At the front of a small robot, a bracket under the lower deck carries a holding magnet and a contact switch; five are needed a year, for indoor use. From the middle of the deck's lower front edge, M4 post screws pass 5.5 mm back at ±66.5 mm and M3 bolts 9.5 mm back at ±18 mm. The magnet's axis runs fore and aft 40 mm down, with an M4 screw from behind; a 1.5 mm metal plate, up to 48 mm wide, lies between magnet and bracket, its back 3 mm behind the edge; to the left of the magnet it ends 29 mm down, above the switch's shelf. The switch lies flat 30.5 mm down, on M2 screws 2.5 mm ahead, 12.25 and 21.75 mm to the left. Motors fill the space from 16 mm back, except for a 32 mm gap in the middle. The magnet pulls forwards with 25 N, and a wall can push it back with 350 N.

The wall decides the shape: 350 N acting 40 mm below the deck makes 14 N m. A plain hanging plate would put all of that into the deck's front edge. Two ribs therefore run back through the gap between the motors to a heel 39 mm behind the edge. The heel presses up on the deck 29.5 mm behind the bolts, which then share about 475 N.

The magnet's plate is 24 mm wide and 8 mm thick. Its highest tension, 9 mm above the magnet's axis, is 3,150 N mm / 546 mm³ = 5.8 MPa. The part is printed solid in PETG on the face that meets the deck, so this pulls across the layers, where I allow about 17 MPa.

The ribs stand 9 mm apart, so the magnet's 8 mm screw head and its driver pass between them. A web stiffens the switch's shelf from behind, and supports are printed under it. A bar across the full deck width takes the post screws.

CAD program (OpenSCAD, mm):

```openscad
/* Nose bracket. A bar under the deck's front edge, with a plate for the magnet and a shelf for the switch. Two ribs lead a knock back into the deck.

x points ahead, y to the left and z up from the floor; the middle of the deck's lower front edge is at (113, 0, 57). */

$fn = 96;
eps = 0.01;

M3_CLEAR = 3.4;
M4_CLEAR = 4.5;
M2_INSERT = 3;
DECK_FRONT = 113;
DECK_W = 156;
LOWER_Z = 57;
FRONT_POST_X = 107.5;
POST_Y = 66.5;
FRONT_POSTS = [for (s = [-1, 1]) [FRONT_POST_X, s * POST_Y]];
NOSE_BAR_W = 11;
NOSE_BAR_H = 11.5;
NOSE_PLATE_W = 24;
NOSE_FACE = 111.5;
NOSE_BOLT_X = 103.5;
NOSE_BOLT_Y = 18;
NOSE_PAD_BACK = 98;
NOSE_SCREWS = [[NOSE_BOLT_X, -NOSE_BOLT_Y], [NOSE_BOLT_X, NOSE_BOLT_Y]];
HEEL_X = 74;
HEEL_T = 4;
RIB_Y = [4.5, 8.5];
RIB_FOOT_Z = 19;
STRAP_T = 1.5;
EAR_W = 12;
STRAP_PLAY = 0.3;
MAGNET_Z = 17;
SHELF_Z = 26.5;
SHELF_T = 4.5;
SHELF_X = [107.5, 121];
SHELF_Y = [7.5, 26.5];
SWITCH_AT = [117, 17];
SWITCH_HOLES = [[-1.5, -4.75], [-1.5, 4.75]];

NOSE_SEAT = NOSE_FACE - STRAP_T;
STRAP_Y = NOSE_BOLT_Y + EAR_W / 2;
NOSE_BACK = DECK_FRONT - NOSE_BAR_W;
NOSE_UNDER = LOWER_Z - NOSE_BAR_H;
SWITCH_SCREWS = [for (p = SWITCH_HOLES) SWITCH_AT + p];

half = NOSE_PLATE_W / 2;
shelf_under = SHELF_Z - SHELF_T;

// A box between two corners.
module block(x0, x1, y0, y1, z0, z1) {
    translate([x0, y0, z0])
        cube([x1 - x0, y1 - y0, z1 - z0]);
}

// Upright holes between two heights, open at both ends.
module bore(d, z0, z1, at) {
    for (p = at)
        translate([p[0], p[1], z0 - eps])
            cylinder(d = d, h = z1 - z0 + 2 * eps);
}

// A (y, z) profile extruded ahead from x0 to x1.
module along_x(x0, x1) {
    translate([x0, 0, 0])
        rotate([90, 0, 90])
            linear_extrude(x1 - x0)
                children();
}

module bar() {
    difference() {
        union() {
            block(NOSE_BACK, DECK_FRONT, -DECK_W / 2, DECK_W / 2, NOSE_UNDER, LOWER_Z);
            block(NOSE_PAD_BACK, NOSE_BACK, -STRAP_Y, STRAP_Y, NOSE_UNDER, LOWER_Z);
        }
        block(NOSE_SEAT, DECK_FRONT + eps, -STRAP_Y - STRAP_PLAY, STRAP_Y + STRAP_PLAY,
              NOSE_UNDER - eps, LOWER_Z + eps);
    }
}

module plate() {
    along_x(NOSE_BACK, NOSE_SEAT)
        difference() {
            polygon([
                [-half, NOSE_UNDER], [-half, shelf_under],
                [-6, MAGNET_Z - 6], [6, MAGNET_Z - 6],
                [half, shelf_under], [half, NOSE_UNDER]
            ]);
            translate([0, MAGNET_Z])
                circle(d = M4_CLEAR);
        }
}

module ribs() {
    for (y = [RIB_Y[0], -RIB_Y[1]])  // the driver reaches the magnet's screw between the ribs
        translate([0, y + RIB_Y[1] - RIB_Y[0], 0])
            rotate([90, 0, 0])
                linear_extrude(RIB_Y[1] - RIB_Y[0])
                    polygon([
                        [HEEL_X, LOWER_Z - HEEL_T],
                        [NOSE_BACK, RIB_FOOT_Z],
                        [NOSE_BACK, LOWER_Z - HEEL_T]
                    ]);
}

module shelf() {
    along_x(SHELF_X[0], SHELF_X[1])
        polygon([
            [SHELF_Y[0] + 3, shelf_under], [SHELF_Y[1], shelf_under],
            [SHELF_Y[1], SHELF_Z], [SHELF_Y[0], SHELF_Z],
            [SHELF_Y[0], SHELF_Z - 1.5]
        ]);
    // web behind the shelf
    along_x(SHELF_X[0], NOSE_SEAT)
        polygon([
            [half, SHELF_Z], [SHELF_Y[1], SHELF_Z],
            [half, SHELF_Z + SHELF_Y[1] - half]
        ]);
}

difference() {
    union() {
        bar();
        plate();
        block(HEEL_X, NOSE_BACK, -half, half, LOWER_Z - HEEL_T, LOWER_Z);
        ribs();
        shelf();
    }
    bore(M4_CLEAR, NOSE_UNDER, LOWER_Z, FRONT_POSTS);
    bore(M3_CLEAR, NOSE_UNDER, LOWER_Z, NOSE_SCREWS);
    bore(M2_INSERT, shelf_under, SHELF_Z, SWITCH_SCREWS);
}
```
